A small gas spring raises a vehicle's steering handle. Its upper eye hangs on a long M8 screw between two steel cheeks, and must stay in the middle.

- Datum: middle plane between the cheeks, whose inner faces lie 40 mm to either side.
- Eye: 10 mm thick, 16 mm outside, 8.1 mm bore. It must swing freely on the screw as the handle moves.
- Sideways wander of up to 0.5 mm each way is fine.
- The spring's 300 N goes from the eye straight into the screw. This part only takes stray side force.
- One is needed on each side of the eye: 600 a year.
- Indoor, dusty.

A loose tube on the screw, from each cheek to the eye, centres the spring without any machining on the cheeks. From cheek to eye is 40 - 5 = 35 mm. I cut the tube at 34.5 mm, so half a millimetre stays free on each side and tightening the screw can't pinch the eye.

Precision steel tube of 12 x 1.5 mm suits both neighbours. Its 9 mm bore slides over the M8 screw. Its 12 mm outside bears on the eye well beyond the 8.1 mm hole, yet stays within the eye's 16 mm, so it takes no room of its own.

With only stray side force to carry, the section needs no working out, and sawing is accurate enough if its tolerance lies on the long side: 34.5 to 34.8 mm. A longer tube only takes up some of the play, but one under 34.5 mm would let the eye wander more than 0.5 mm. The pieces are tumbled to remove the burrs that would score the eye, then zinc plated.

CAD program (build123d, mm):

```python
"""Anchor spacer, along z. Its eye end is on z = 0, which lies 5.5 mm from the middle plane when the other end touches the cheek."""

from functools import cache
from build123d import *

END_PLAY = 0.5  # free between tube and eye, on each side
CHEEK_X = 40
GAS_EYE_T = 10
GAS_SPACER = (12, 1.5, CHEEK_X - GAS_EYE_T / 2 - END_PLAY)  # tube, wall, length
BASE = (Align.CENTER, Align.CENTER, Align.MIN)


def coil(outer, wire, length):
    with BuildPart() as spring:
        Cylinder(outer / 2, length, align=BASE)
        Cylinder(outer / 2 - wire, length, align=BASE, mode=Mode.SUBTRACT)
    return spring.part


@cache
def make_anchor_spacer():
    return coil(*GAS_SPACER)


result = make_anchor_spacer()
```
